We need the lower half of the body of a hot-plugged optical transceiver, 200,000 a year; x runs from the nose tip, z from the nose's underside, and it meets the upper half at z = 4.6, where the joint must not leak radio noise. Its nose is 18.35 mm wide, but up to x = 8 it may be only 15 wide and must stay below z = 0.75, under a 1.0 mm board whose underside is at z = 2.25; from x = 53.7 it may reach down to z = −2. It supports the upper half's two 3.2 mm bosses at x = 25.2, y = ±5.6, z = 2.15, takes 1.7 W through a soft 1.0 mm pad (16 x 10.6, centred at x = 37) under the board, stops a sliding latch whose heel moves from x = 69 to 71, and shares a 125 N cable pull from a hexagon flange (7 across flats, 1.4 thick, from x = 61.8) to cage flaps at x = 33.8.

At this volume a nickel-plated zinc die casting suits thin walls, and the plating keeps the joint conductive. Every hollow opens straight up or down, so the die needs no side slides, and the screw holes are cast.

- The lip is 14.8 wide and 0.65 thick, inside both limits under the card.
- A pedestal rises to z = 1.5 and leaves 0.75 for the 1.0 pad, which is thus squeezed by a quarter.
- Round seats meet the upper half's bosses at z = 2.15. Screws pass through them, with heads sunk in the underside; two countersunk screws close the rear.
- The latch channels end at x = 71, which stops the heel.
- Shoulders at x = 33.8 take the flaps, and a drafted groove, with 0.1 of play each end at its floor, takes the hexagon.
- The floor is 0.65 thick at the label's recess. Its 13 width alone would carry 125 N in plain tension at 125/8.5 = 15 MPa.
- A rebate 0.5 deep along each side takes a conductive bead 0.65 high.

The model, in FreeCAD:

```python
"""Lower shell. Die-cast base, with its holes cast: lip, board ledges, heat pedestal, gasket rebate and the slider's rear stop."""

import math
import FreeCAD as App
import Part
from FreeCAD import Vector

WIDTH = 18.35
HALF = WIDTH / 2
STOP_X = 4.2
LATCH_X = STOP_X + 29.6  # the shoulders that the cage's flaps bear on
LEAD_OUT, LEAD_ANGLE = 0.4, 30  # a chamfer on each shoulder, which a lifted flap rides off
CARD_Z = 2.25
MOUTH_X = 8.5
LIP_X, LIP_Y, LIP_T = STOP_X - 2, 7.4, 0.65  # the lip slides under the QSFP host connector, between its feet: 15 wide at most
LENGTH, TOP = 72.7, 11.8
BOTTOM, SEAM = -1.45, 4.6
RAMP_X = 53.7
CREST_X = 59
BRIDGE_X = 62.7
DRAFT, CORE_DRAFT, EDGE_R, ROOM_R = 1, 3, 0.4, 0.8
PLAY, RUN, CLEAR, PAST = 0.1, 0.15, 0.3, 1  # gaps a side: at rest, sliding, and where nothing may touch; how far a cut runs out
WALL, THICK_WALL, BULKHEAD, SILL_Z = 0.8, 1, 1.2, CARD_Z - CLEAR
FRONT_Y, MID_Y, REAR_Y, ROOM_END = 7.4, 6.5, 4.4, 60.4  # half widths of the room inside
WALL_LINE = [(MOUTH_X + BULKHEAD, FRONT_Y), (29, FRONT_Y), (30.5, MID_Y), (50.5, MID_Y), (53.5, REAR_Y), (ROOM_END, REAR_Y)]
LEDGES, LEDGE_L, LEDGE_W, LEDGE_Z = [(13, FRONT_Y), (43.5, MID_Y)], 2, 0.9, CARD_Z - PLAY
SCREW_X = 68
SCREW_Y = 6.2
SCREW_HEAD = 4.5
SCREW_HOLE = (2.75, 2.2)
BOSS_X = 25.2
BOSS_Y = 5.6
SEAT_D = 5
PAN_H = 1.3
PAN_Z = PAN_H + PLAY
PAN_HOLE = 1.8
PAN_WELL = 3.6
GASKET_X = 10.5
REBATE = 0.5
REBATE_W = 0.9
REBATE_OPEN_X = 41
PAD_GAP = 0.75
LABEL_X = 40.5
LABEL_L = 24
LABEL_W = 13
LABEL_SEAT = 0.15
CUT_R = 1
SHEET = 0.5
STROKE = 2
ARM_Z, ARM_H, FINGER_H, HEEL_X = 4.4, 5.6, 2, 69
TIP_X = 31.7
ARM_X = 34.3
DIP_X = 35.9
JOG_X = 40
DIP = 0.9
TOOTH_L, TOOTH_H, TOOTH_LEAD = 1.2, 0.8, 15  # runs in a flared groove of the lower shell and keeps the arm from splaying
ARM_Y = HALF - PLAY - SHEET / 2
INNER_Y = ARM_Y - SHEET / 2
CHANNEL_Y, GUIDE_Y = INNER_Y - RUN, INNER_Y + SHEET - DIP + PLAY / 2
LUG_X = 55.6
LUG_SLOT = 0.6
SPRING_Y = 7.2
SPRING_Z = 4.8
SPRING_D = 2.2
SPRING_L = 8.5
SPRING_END, POCKET_Y = LUG_X + SPRING_L, SPRING_Y - SPRING_D / 2 - RUN
STRAP_T = 0.8
SEAT_Z = TOP - SHEET - STRAP_T - RUN
FLANGE_X = 61.8
FLANGE_T = 1.4
FLANGE_AF = 7
SADDLE_D = 5.6
RING_X = 65.6
CHAMBER_Y, RIB_T, REAR_WALL, GROOVE_DRAFT = 4, 1.3, 1.4, 6
BOOT_X = 69.6
BOOT_FLANGE = 8.6
BOOT_NECK = 6
BOARD_END = 46
SIDES = (1, -1)


def lean(height, angle=DRAFT):
    return height * math.tan(math.radians(angle))


def both_sides(half):
    """A closed outline from its half at +y."""
    return [*[(x, -y) for x, y in half], *reversed(half)]


def rect(x0, x1, y0, y1):
    return [(x0, y0), (x1, y0), (x1, y1), (x0, y1)]


def around(x, y, length, width):
    return rect(x - length / 2, x + length / 2, y - width / 2, y + width / 2)


def polygon(points):
    return Part.Face(Part.makePolygon([*points, points[0]]))


def prism(outline, plane="XZ", reach=HALF + PAST, x=0):
    """An outline drawn out to both sides of its plane."""
    if plane == "XZ":
        return polygon([Vector(a, -reach, b) for a, b in outline]).extrude(Vector(0, 2 * reach, 0))
    return polygon([Vector(x - reach, a, b) for a, b in outline]).extrude(Vector(2 * reach, 0, 0))


def flat_sided(start, end):
    """A body with flat sides between two polygons of as many corners."""
    count = len(start)
    sides = [polygon([start[i - 1], start[i], end[i], end[i - 1]]) for i in range(count)]
    return Part.makeSolid(Part.makeShell([polygon(start), polygon(end), *sides]))


def corners(outline, z):
    """The corners of a counterclockwise outline, each with the inward normals of the edges before and after it."""
    points = [Vector(x, y, z) for x, y in outline]
    normals = [Vector(0, 0, 1).cross(b - a).normalize() for a, b in zip(points, points[1:] + points[:1])]
    return list(zip(points, normals[-1:] + normals[:-1], normals))


def inset_points(outline, z, inset):
    return [p + (n + m) * (inset / (1 + n.dot(m))) for p, n, m in corners(outline, z)]


def rounded_wire(outline, z, radius, inset):
    """An outline with rounded corners, then moved inward."""
    arcs = []
    for p, n, m in corners(outline, z):
        bend = radius if n.cross(m).z > 0 else -radius
        centre = p + (n + m) * (bend / (1 + n.dot(m)))
        r = bend - inset
        arcs.append((centre - n * r, centre - (n + m).normalize() * r, centre - m * r))
    edges = []
    for arc, following in zip(arcs, arcs[1:] + arcs[:1]):
        edges.append(Part.Arc(*arc).toShape())
        edges.append(Part.LineSegment(arc[2], following[0]).toShape())
    return Part.Wire(edges)


def drafted(outline, z0, z1, draft=DRAFT, radius=0, floor=0):
    """An outline at z0, drawn to z1 and narrowing on the way; radius rounds its corners, floor the edges at z1."""
    inset = lean(abs(z1 - z0), draft)
    if not radius:
        return flat_sided(inset_points(outline, z0, 0), inset_points(outline, z1, inset))
    solid = Part.makeLoft([rounded_wire(outline, z0, radius, 0), rounded_wire(outline, z1, radius, inset)], True, True)
    if floor:
        solid = solid.makeFillet(floor, [e for e in solid.Edges if all(abs(v.Z - z1) < 1e-5 for v in e.Vertexes)])
    return solid


def pair(solid):
    return [solid, solid.mirror(Vector(0, 0, 0), Vector(0, 1, 0))]


def turned(profile):
    """A profile (x, radius) turned about the x axis."""
    return polygon([Vector(x, r, 0) for x, r in profile]).revolve(Vector(0, 0, 0), Vector(1, 0, 0), 360)


def upright(x, y, *steps):
    """A round body of steps (z, diameter), standing at x, y and at x, -y."""
    outline = [(0, steps[0][0]), *[(d / 2, z) for z, d in steps], (0, steps[-1][0])]
    body = polygon([Vector(r, 0, z) for r, z in outline]).revolve(Vector(0, 0, 0), Vector(0, 0, 1), 360)
    return [body.translated(Vector(x, side * y, 0)) for side in SIDES]


def shell_blank(profile):
    """A side view across the plug's width; the flanks lean in from the seam."""
    flank = [(HALF - lean(TOP), SEAM - TOP), (HALF, SEAM), (HALF - lean(TOP), SEAM + TOP)]
    section = [*flank, *[(-y, z) for y, z in reversed(flank)]]
    blank = prism(profile).common(prism(section, "YZ", 2 * LENGTH))
    return blank.makeFillet(EDGE_R, [e for e in blank.Edges if abs(e.CenterOfMass.y) > HALF - 1 and e.CenterOfMass.z < PLAY])


def shared_hollows(side):
    """What the core leaves in either shell (side 1: upper): latch channels, spring pockets, crimp groove and cable exit."""
    level = ARM_Z + side * (ARM_H / 2 + RUN)
    end, pocket_end = (BRIDGE_X, SPRING_END) if side > 0 else (HEEL_X + STROKE, SPRING_END + THICK_WALL + RUN)
    floor, run, out = CHANNEL_Y - DIP, STROKE + CLEAR, HALF + PAST
    shoulder = [(LATCH_X - lean(LEAD_OUT + PAST, 90 - LEAD_ANGLE), out), (LATCH_X, HALF - LEAD_OUT), (LATCH_X, floor)]
    channel = drafted([*shoulder, (DIP_X + run, floor), (JOG_X + run, CHANNEL_Y), (end, CHANNEL_Y), (end, out)], SEAM, level)
    finger = drafted(rect(TIP_X - CLEAR, LATCH_X + PAST, floor, out), SEAM, ARM_Z + side * (FINGER_H / 2 + RUN))
    pocket = drafted(rect(LUG_X - SHEET - LUG_SLOT, pocket_end, POCKET_Y, out), SEAM, SPRING_Z + side * (SPRING_D / 2 + RUN))
    deep = FLANGE_AF / 2 + PLAY
    groove_x, groove_l = FLANGE_X + FLANGE_T / 2, FLANGE_T + 2 * PLAY
    wide = around(groove_x, 0, groove_l + 2 * lean(deep, GROOVE_DRAFT), 4 * deep / math.sqrt(3))
    narrow = around(groove_x, 0, groove_l, 2 * deep / math.sqrt(3))
    groove = flat_sided([Vector(x, y, SEAM) for x, y in wide], [Vector(x, y, SEAM + side * deep) for x, y in narrow])
    rib, wall, rim = BOOT_X - PLAY, LENGTH - REAR_WALL, BOOT_FLANGE / 2 + PLAY  # the boot's flange lies between a rib and the rear wall
    chamber = drafted(rect(RING_X, rib - RIB_T, -CHAMBER_Y, CHAMBER_Y), SEAM, SEAT_Z - THICK_WALL if side > 0 else BOTTOM + THICK_WALL, CORE_DRAFT, ROOM_R, EDGE_R)
    saddle = turned([(ROOM_END - PAST, 0), (ROOM_END - PAST, SADDLE_D / 2), (rib - PLAY, SADDLE_D / 2), (rib, rim), (wall, rim),
                     (wall + PLAY, BOOT_NECK / 2), (LENGTH + PAST, BOOT_NECK / 2), (LENGTH + PAST, 0)])
    return [*pair(channel), *pair(finger), *pair(pocket), groove, chamber, saddle.translated(Vector(0, 0, SEAM))]


def screw_pins(z, outer_d, seam_d):
    """The two rear screw holes, from the face at z to the seam."""
    return upright(SCREW_X, SCREW_Y, (z, outer_d), (SEAM, seam_d))


def beside_wall(out, beyond=0):
    """A line so far outside the room's wall, from the bulkhead to the crimp flange."""
    return [(GASKET_X - beyond, FRONT_Y + out), *[(x + out / 3, y + out) for x, y in WALL_LINE[1:-1]], (FLANGE_X + FLANGE_T + beyond, REAR_Y + out)]


def lower_hollows():
    """All that the core leaves in the lower shell."""
    rail, guide = ARM_Z - ARM_H / 2 - RUN, FRONT_Y - CLEAR + PLAY + lean(SEAM - CARD_Z, CORE_DRAFT)
    room = drafted(both_sides(WALL_LINE), SEAM, WALL, CORE_DRAFT, ROOM_R, EDGE_R)
    room = room.cut(upright(BOSS_X, BOSS_Y, (WALL, SEAT_D + 2 * lean(LEDGE_Z - WALL, CORE_DRAFT)), (LEDGE_Z, SEAT_D)))  # seats for the bosses
    mouth = prism([(0, LIP_T), (MOUTH_X - lean(SEAM - LIP_T), LIP_T), (MOUTH_X, SEAM), (0, SEAM)])
    slot = drafted(rect(0, MOUTH_X + BULKHEAD + PAST, -guide, guide), SEAM, SILL_Z, CORE_DRAFT)  # centres the board just behind its card edge
    rebate = drafted(both_sides(beside_wall(REBATE_W, CLEAR)), SEAM, SEAM - REBATE, 0)
    land = drafted(rect(TIP_X - CLEAR, REBATE_OPEN_X, -HALF, HALF), SEAM, SEAM - REBATE, 0)  # beside the arms' dips the gasket has the wall's whole top
    inner, length = CHANNEL_Y - DIP + lean(SEAM - rail), TOOTH_L + STROKE
    flared = [(inner, rail), (inner, rail - TOOTH_H), (GUIDE_Y, rail - TOOTH_H), (GUIDE_Y + lean(TOOTH_H, TOOTH_LEAD), rail)]
    groove = prism(flared, "YZ", length / 2 + CLEAR, ARM_X + length / 2)
    return [*shared_hollows(-1), room, mouth, slot, rebate, land, *pair(groove)]


profile = [(LIP_X, 0), (RAMP_X, 0), (CREST_X, BOTTOM), (LENGTH - lean(SEAM - BOTTOM), BOTTOM), (LENGTH, SEAM), (LIP_X, SEAM)]
shell = shell_blank(profile).cut(lower_hollows())
shell = shell.cut(pair(drafted(rect(0, MOUTH_X - CLEAR, LIP_Y, HALF + PAST), -PAST, LIP_T, 0)))  # narrows the lip
for x, y in LEDGES:  # ledges under the board
    shell = shell.fuse(pair(drafted(rect(x - LEDGE_L / 2, x + LEDGE_L / 2, y - LEDGE_W - PLAY, y + CLEAR), WALL, LEDGE_Z, CORE_DRAFT)))
shell = shell.fuse(drafted(rect(BOSS_X, BOARD_END, -FRONT_Y, FRONT_Y), WALL, CARD_Z - PAD_GAP, CORE_DRAFT))  # heat pedestal
shell = shell.cut(upright(BOSS_X, BOSS_Y, (0, PAN_WELL), (PAN_Z, PAN_WELL - 2 * lean(PAN_Z, CORE_DRAFT)), (PAN_Z, PAN_HOLE + PLAY), (LEDGE_Z, PAN_HOLE)))
shell = shell.cut(drafted(around(LABEL_X, 0, LABEL_L + 2 * CLEAR, LABEL_W + 2 * CLEAR), 0, LABEL_SEAT, 0, CUT_R))
shell = shell.cut(screw_pins(BOTTOM, *SCREW_HOLE))
shell = shell.cut([Part.makeCone(SCREW_HEAD / 2, 0, SCREW_HEAD / 2, Vector(SCREW_X, side * SCREW_Y, BOTTOM)) for side in SIDES])

result = shell.removeSplitter()
Part.show(result)
```
